Four ties clamp an air cylinder between its end caps. Each screws into two sleeve nuts, M8 and tapped right through, whose inner mouths face each other 231.7 mm apart.

From outside, mounting screws enter the same threads and come to within 18 mm of the inner mouths; tie and screw must not meet. On its way the tie passes holes of 8.4 mm.

Each nut is tightened to 10 N m, which pulls the tie with about 6.3 kN. The air adds at most 1.5 kN a tie, if the joint carried none of it. The ties run outside the air space, in a dry hall. We need 200 a year.

With 12 mm in the front nut, one and a half diameters, and 12.3 mm in the rear one, the tie comes to 256 mm. About 6 mm stays free before each mounting screw.

Bright 8 mm C45 bar needs no turning along its length: it is faced, chamfered and threaded at both ends, then zinc plated. On the thread's 36.6 mm² the 6.3 kN makes about 170 MPa, and the air's whole share would bring it to some 210 MPa. That is well within this steel.

The threads are 16 mm long, so the nuts never run onto the plain shank. The 0.9 mm chamfers help the tie find its thread, since the front nuts go on blind.

CAD program (OpenSCAD, mm):

```openscad
// Tie rod.

$fn = 96;

CAP_T = 15;
BARREL_L = 122;
PARTITION_T = 22;
CYLINDER_L = 2 * CAP_T + 2 * BARREL_L + PARTITION_T;
TIE_D = 8;
TIE_GRIP = 12;
SLEEVE_L = 32;
TIE_L = CYLINDER_L - 2 * (SLEEVE_L - TIE_GRIP);
TIE_LEAD = 0.9;

module tie() {
    r = TIE_D / 2;
    rotate_extrude()
        polygon([
            [0, 0],
            [r - TIE_LEAD, 0],
            [r, TIE_LEAD],
            [r, TIE_L - TIE_LEAD],
            [r - TIE_LEAD, TIE_L],
            [0, TIE_L]
        ]);
}

tie();
```
